- A truck's battery, about 780 kg, rolls in and out sideways on rollers. One of these parts at each end keeps it from rolling while the truck drives.
- The part bridges the battery's end and the chassis wall beside it. Their outer faces are flush, with a gap of 6 mm between them.
- Threads M8, 90 apart on a level line: one in the wall, which is 8 thick and ends 40 from the thread, one in the battery's end, 44 from its edge.
- Load: 2.3 kN sideways on the battery, in turns and knocks. Either part should hold it alone if the other was forgotten.
- It may stand out no more than 20, screw heads included.
- A fitter removes it with one key.
- 240 a year.

The simplest lock is a flat bar across the gap with a screw at each end. When the battery pushes, the bar is clamped at both screws and bends between them: 2.3 kN × 90 / 2 = 104 N m if one bar works alone.

At a screw hole the bar keeps 41 mm of its 50 mm width. At 8 mm thick that is 437 mm³, so a single bar sees about 240 MPa and S355 still holds. With both bars fitted it is half that.

Two 9 mm holes take M8 button-head screws. Bar and heads stand out 12.4 mm.

The bar is 134 mm long, 22 past each screw, so its ends lie well on both faces. It is laser-cut and powder-coated, with corners rounded by 10 because people brush past. It is symmetrical and fits either end, either way up.

The part in FreeCAD (millimetres):

```python
"""Battery retainer."""

import FreeCAD as App
import Part
from FreeCAD import Vector

WALL = 8
RETAINER_Y = (430, 520)
CLEAR = {3: 3.4, 4: 4.5, 5: 5.5, 6: 6.6, 8: 9, 10: 11, 12: 13.5, 14: 15.5, 16: 17.5}


def pair(half):
    return [(-half, 0), (half, 0)]


def holes(points, d):
    return [Part.makeCylinder(d / 2, WALL + 2, Vector(x, y, -1)) for x, y in points]


def make_battery_retainer():
    length = RETAINER_Y[1] - RETAINER_Y[0] + 44
    p = Part.makeBox(length, 50, WALL, Vector(-length / 2, -25, 0))
    p = p.makeFillet(10, [e for e in p.Edges if e.BoundBox.ZLength > WALL / 2])
    return p.cut(holes(pair((RETAINER_Y[1] - RETAINER_Y[0]) / 2), CLEAR[8]))


result = make_battery_retainer()
Part.show(result)
```
